- Job: hold the outer rings of a bearing pair down in their housing, at the top end of a ball screw in a robot head.
- Outer ring: 22 mm outside; its flat face starts at 18 mm diameter. It stands 0.3 mm above the housing.
- Housing: M3 threads at x ±10.5, y ±10.5 from the screw axis, between two walls 34 mm apart.
- Turning parts: the inner ring, 12.4 mm across, and on it a locknut whose collar is 11.5 mm across. From 2.2 mm above the rings the locknut widens to a 14 mm square, 18.1 mm across its rounded corners.
- Load: up to 400 N upward, through the outer rings.
- Dry, indoors, some grease. 300 a year.

Height decides this part. The locknut's square turns 2.2 mm above the rings, and its corners sweep to within 0.2 mm of the hole's edge, so I keep the plate below it. Steel sheet of 2 mm leaves 0.2 mm.

The hole is 18.5 mm. It bears on the outer ring over 1.75 mm all round and stays 3 mm clear of the inner ring. Outside it is a 30 mm square with 3 mm corners, 2 mm from each wall, which puts metal all round the four 3.4 mm holes.

Because the rings stand 0.3 mm proud, the screws draw the corners down toward a gap, and their force goes into the rings. At 400 N upward each M3 screw takes at most 100 N more. The outline, hole and screw holes are one laser cut with no bend; zinc plating keeps rust away from the bearing.

The part in FreeCAD (millimetres):

```python
"""Bearing retainer."""

import FreeCAD as App
import Part
from FreeCAD import Vector

BOTH = (-1, 1)
CLEAR = {3: 3.4, 4: 4.5, 5: 5.5, 8: 9}
BEARING_RIM = 18.5
RETAINER_T = 2
RETAINER_SCREWS = [(a * 10.5, b * 10.5) for a in BOTH for b in BOTH]


def drilled(shape, points, d, depth):
    holes = [Part.makeCylinder(d / 2, depth, Vector(x, y, 0)) for x, y in points]
    return shape.cut(holes)


def slab(x0, x1, y0, y1, z0, z1, r):
    box = Part.makeBox(x1 - x0, y1 - y0, z1 - z0, Vector(x0, y0, z0))
    corners = [e for e in box.Edges if abs(e.tangentAt(e.FirstParameter).z) > 0.9]
    return box.makeFillet(r, corners)


retainer = slab(-15, 15, -15, 15, 0, RETAINER_T, 3)
retainer = drilled(retainer, [(0, 0)], BEARING_RIM, RETAINER_T)
retainer = drilled(retainer, RETAINER_SCREWS, CLEAR[3], RETAINER_T)

result = retainer
Part.show(result)
```
